A compression spring pushes the upper end of a lever that clamps steel strap. A screw behind the spring sets its force. We need the piece between screw and spring, which must also limit how far the lever can be swung back.

All distances are along the spring's axis, from the floor of its pocket in the lever:

- The spring is 28 mm outside and 17 mm inside. It ends at 47 mm when set. Its force reaches about 2.1 kN with the lever swung back.
- A fixed block begins at 62 mm. An M16 set screw comes through it on the axis.
- The lever's pivot lies 108 mm to the side of the axis. The lever must come to a stop after 1.9 degrees.
- The spring must not buckle or wander off the axis.

The surroundings are dusty and lightly oiled. Yearly need: 20.

One turned piece does all three jobs: a flange for the spring, a nose inside it, and a seat for the screw. C45 bar, blackened, suits the load and 20 pieces a year.

The flange is 28 mm across, like the spring, and 6 mm thick. That puts its back at 53 mm and leaves 9 mm to the block for adjustment. A recess of 16.5 mm diameter, 2 mm deep, keeps the screw's tip on the axis.

The nose is 16 mm thick, 0.5 mm clear of the coils all round, and guides nearly the whole spring. Its tip ends 3.9 mm short of the pocket's floor. At 1.9 degrees the floor has moved 108 x tan 1.9° = 3.6 mm on the axis, and slightly more at the nose's outer edge, where it lands.

The price of combining the jobs is that each millimetre of screw adjustment also shifts the stop by a millimetre.

CAD program (OpenSCAD, mm):

```openscad
// Spring cup. Origin on the flange's face under the spring, 47 mm from the pocket's floor; z points to that floor. Its nose guides the spring and ends the lever's swing.

$fn = 96;

PINCH_SPRING_OUTER = 28;
PINCH_SPRING_FITTED_LENGTH = 47;
CUP_T = 6;
CUP_NOSE = 16;
CUP_GAP = 3.9;
CUP_RECESS = 2;
JACK_D = 16;
eps = 0.01;

rim = PINCH_SPRING_OUTER / 2;
nose = CUP_NOSE / 2;
tip = PINCH_SPRING_FITTED_LENGTH - CUP_GAP;

module cup() {
    difference() {
        rotate_extrude()
            polygon([[0, -CUP_T], [rim, -CUP_T], [rim, 0], [nose, 0], [nose, tip], [0, tip]]);
        translate([0, 0, -CUP_T - eps])
            cylinder(d = JACK_D + 0.5, h = CUP_RECESS + eps);
    }
}

cup();
```
